Six M10 screws of class 12.9 clamp a cast aluminium robot arm to its elbow reducer. The joint works by friction alone and must hold 1,220 N m in an emergency stop, so each screw needs its full 44 kN. The aluminium yields at about 200 MPa, and the heads would sink into it. Design what goes between.

From the joint's axis:
- Screws: on a 68 mm circle, evenly spaced; heads 16 mm across.
- Arm: a flat floor, 18 thick, in a round recess of 86 mm, with 11 mm screw holes.
- In the middle sits a grease plug with a 14 mm head, which must come out with all screws in place.

Height is free. Dry, behind a cover. 300 robots a year.

Under a bare head the pressure is 44,000 N on 106 mm², or 415 MPa, twice what the casting bears. A hard plate has to spread it.

One ring under all six heads is easier to fit than six loose washers, and it can't turn as the screws are tightened. I make it 5 mm thick in C45. If the load spreads at 45°, it reaches the aluminium on about 320 mm² per screw, which is 138 MPa. The preload then stays, and friction holds 6 × 44 kN × 0.15 × 34 mm = 1,350 N m.

The outside is 85 mm, half a millimetre clear of the recess all round. The bore is 50 mm: it leaves the heads fully supported, with 1 mm to spare, and gives a key free access to the plug. The outline is laser cut; the six 11 mm holes are drilled, so that no hardened edge lies under the heads.

The model, in build123d:

```python
"""J3 pressure ring."""

"""broken: the sides, "+Z" or "-Z", on which the outline's edge is broken."""

import math
from typing import NamedTuple
from build123d import *

LEAD = 0.5
EDGE_BREAK = 0.4
PITCH = {3: 0.5, 4: 0.7, 5: 0.8, 6: 1, 8: 1.25, 10: 1.5, 12: 1.75, 16: 2}
CLEAR = {3: 3.4, 4: 4.5, 5: 5.5, 6: 6.6, 8: 9, 10: 11, 12: 13.5, 16: 18.5}  # clearance holes
RAMP_ANGLE = 30


class Reducer(NamedTuple):
    """A reducer with its own output bearing. Heights run from the flange's input side toward the output."""
    name: str
    od: float
    flange: float
    pcd: float
    n: int
    screw: int
    pilot: float
    pilot_l: float
    body: float
    body_z: float
    out: float
    out_z: float
    out_pcd: float
    out_n: int
    out_screw: int
    centre: float
    ratio: int
    grams: tuple  # case, output, input


R2 = Reducer("cycloidal reducer, 164 to 1, 412 N m", 159, 20, 145, 16, 6, 130, 18, 130, 38, 112, 46, 84, 6, 12, 36, 164, (2700, 3300, 300))
R3 = Reducer("cycloidal reducer, 149 to 1, 245 N m", 133, 18, 121, 16, 5, 108, 16, 108, 34, 94, 42, 68, 6, 10, 36, 149, (1650, 1950, 200))
PRESSURE_RINGS, PRESSURE_T = {R2: (108, 60), R3: (85, 50)}, 5  # steel under the heads of the J2 and J3 output screws: outside, bore
WAYS = {"+X": (1, 0, 0), "-X": (-1, 0, 0), "+Y": (0, 1, 0), "-Y": (0, -1, 0), "+Z": (0, 0, 1), "-Z": (0, 0, -1)}
CENTRE = [(0, 0)]


def face(way, x=0, y=0, z=0, along=None):
    """The plane through a point that looks along an axis."""
    return Plane((x, y, z), x_dir=WAYS[along or ("+Y" if way[1] == "X" else "+X")], z_dir=WAYS[way])


def polar(r, angle, about=(0, 0)):
    return about[0] + r * math.cos(math.radians(angle)), about[1] + r * math.sin(math.radians(angle))


def ring(pcd, n, start=None):
    """A bolt circle; without a start it straddles the X axis."""
    return [polar(pcd / 2, (180 / n if start is None else start) + k * 360 / n) for k in range(n)]


class Cut(NamedTuple):
    """A machined feature. The plane looks out of the metal.
    face: all above the plane between two corners goes; seat: a bore that fits, with a lead-in; ramp: a longer lead-in for an O-ring; pocket: a round recess; spigot: one that leaves its core standing;
    back: a ring taken off behind a flange; drill, ream, tap: holes; point: a blind hole that ends in the drill's point; sink: a countersink of 90 degrees. cored: what is open before the cut, or for spigot and back the core that stays."""
    kind: str
    plane: Plane
    at: list
    d: float
    depth: float
    cored: float = 0
    pitch: float = 0


def tap_drill(cut):
    """Pitch, and diameter and depth of the drilled hole."""
    pitch = cut.pitch or PITCH[cut.d]
    return pitch, (round(cut.d - pitch + 0.01, 1) if cut.d < 14 else round(2 * (cut.d - pitch)) / 2), cut.depth + 2.5 * pitch


def machine(cuts):
    """Takes the features off the part that is being built."""
    for cut in cuts:
        if cut.kind == "face":
            (x0, y0), (x1, y1) = cut.at
            with Locations(cut.plane.location * Pos(x0, y0)):
                Box(x1 - x0, y1 - y0, cut.depth, align=Align.MIN, mode=Mode.SUBTRACT)
            continue
        r = cut.d / 2
        if cut.kind == "tap":
            _, d, depth = tap_drill(cut)
            side = [(r, 0), (r, -cut.depth), (d / 2, -cut.depth), (d / 2, -depth), (0, -depth)]
        elif cut.kind == "seat":
            side = [(r + LEAD, 0), (r, -LEAD), (r, -cut.depth), (0, -cut.depth)]
        elif cut.kind == "ramp":
            side = [(r + cut.depth * math.tan(math.radians(RAMP_ANGLE)), 0), (r, -cut.depth), (0, -cut.depth)]
        elif cut.kind == "spigot":
            side = [(r, 0), (r, -cut.depth), (cut.cored / 2, -cut.depth), (cut.cored / 2, -LEAD), (cut.cored / 2 - LEAD, 0)]
        elif cut.kind == "back":
            side = [(r, 0), (r, -cut.depth), (cut.cored / 2, -cut.depth), (cut.cored / 2, 0)]
        elif cut.kind == "point":
            side = [(r, 0), (r, -cut.depth), (0, -cut.depth - r / math.tan(math.radians(59)))]
        elif cut.kind == "sink":
            side = [(r, 0), (0, -r)]
        else:
            side = [(r, 0), (r, -cut.depth), (0, -cut.depth)]
        with Locations(*[cut.plane.location * Pos(*p) for p in cut.at]):
            add(spun(side if cut.kind in ("spigot", "back") else [(0, 0), *side]), mode=Mode.SUBTRACT)


def spun(points):
    """The solid of revolution about Z of an outline (r, z)."""
    with BuildPart() as part:
        with BuildSketch(Plane.XZ):
            with BuildLine():
                Polyline(*points, close=True)
            make_face()
        revolve(axis=Axis.Z)
    return part.part


def disc(d, at=(0, 0)):
    with BuildSketch() as sketch:
        with Locations(at):
            Circle(d / 2)
    return sketch.sketch


def output_holes(r):
    return ring(r.out_pcd, r.out_n)


def pierced(shape, *openings):
    """An outline less its openings: sketches, or pairs of a diameter and its places."""
    with BuildSketch() as sketch:
        add(shape)
        for opening in openings:
            if isinstance(opening, tuple):
                with Locations(*opening[1]):
                    Circle(opening[0] / 2, mode=Mode.SUBTRACT)
            else:
                add(opening, mode=Mode.SUBTRACT)
    return sketch.sketch


def drilled(thickness, at, m):
    return Cut("drill", face("+Z", z=thickness), at, CLEAR[m], thickness)


def pressure_ring_blank(r):
    outside, bore = PRESSURE_RINGS[r]
    return pierced(disc(outside), (bore, CENTRE))


def pressure_ring_cuts(r):
    return [drilled(PRESSURE_T, output_holes(r), r.out_screw)]


blank = pressure_ring_blank(R3)
thickness = PRESSURE_T
cuts = pressure_ring_cuts(R3)
broken = ()

with BuildPart() as part:
    extrude(blank, amount=thickness, dir=(0, 0, 1))
    for side in broken:
        chamfer(part.faces().sort_by(Axis((0, 0, 0), WAYS[side]))[-1].outer_wire().edges(), EDGE_BREAK)
    machine(cuts)

result = part.part
```
